A drum of welding wire rides on a robot's carriage. If the carriage runs into its end buffer, two front posts must keep the drum from sliding forward.
- Drum: 520 mm across, 262 kg, upright, standing on the same frame level as the posts.
- The posts stand on a cross member of 40 x 40 x 4 mm square tube, with corners rounded to 6 mm, whose middle is 254 mm ahead of the drum's centre, one post 132 mm to each side. They are welded on.
- The stop reaches 31 m/s², so the drum pushes with 8.2 kN, shared by both posts. Take it at the post's top.
- The drum is lifted in and out from above, and needs a few millimetres of play.
- 80 posts a year.

Each post is a plain cantilever: a length of 30 mm square S355 bar, sawn to 210 mm, bevelled along two edges of its foot and welded on.

The drum meets the post's corner at an angle, so each post takes 4.1 kN forward and 2.0 kN sideways. Over 210 mm, on a section modulus of 4,500 mm³ each way, that is 191 + 94 = 285 MPa at the foot. The bar stays elastic. A 25 mm bar would see about 490 MPa and bend.

The 40 mm tube is flat on top for only 28 mm, so the front and rear fillet welds of a 30 mm bar would lie on its rounded corners. A 5 mm fillet has a throat of 2.3 mm there at best, not 3.5 mm. The forward push would pull on the rear one with 4.1 × 210 / 30 = 28.7 kN, which is about 415 MPa on 69 mm²: too much. So the foot has a 6 mm bevel at 45° along its front and rear edges. Fill both with weld. The pull is then 4.1 × 210 / 24 = 35.9 kN on 180 mm², or 199 MPa. Run a 5 mm fillet along each of the other two sides too, where the tube is flat. These take the sideways push: 2.0 × 210 / 30 = 14 kN on 3.5 × 28 = 98 mm², or 143 MPa. Without them the bevels' welds would be overloaded at the corners. The nearest corner stands 6 mm off the drum, which is play enough for lifting. Apart from the two bevels there is nothing to machine.

The part in OpenSCAD (millimetres):

```openscad
// Drum post.

$fn = 96;

POST = 30;
POST_H = 210;
POST_BEVEL = 6;  // at 45 degrees, for the front and rear welds: the tube's top is flat for only 28

side = POST;
length = POST_H;

module post() {
    // x points forward, and the tube lies along y
    rotate([90, 0, 0])
        linear_extrude(height = side, center = true)
            polygon([
                [-side / 2 + POST_BEVEL, 0],
                [side / 2 - POST_BEVEL, 0],
                [side / 2, POST_BEVEL],
                [side / 2, length],
                [-side / 2, length],
                [-side / 2, POST_BEVEL]
            ]);
}

post();
```
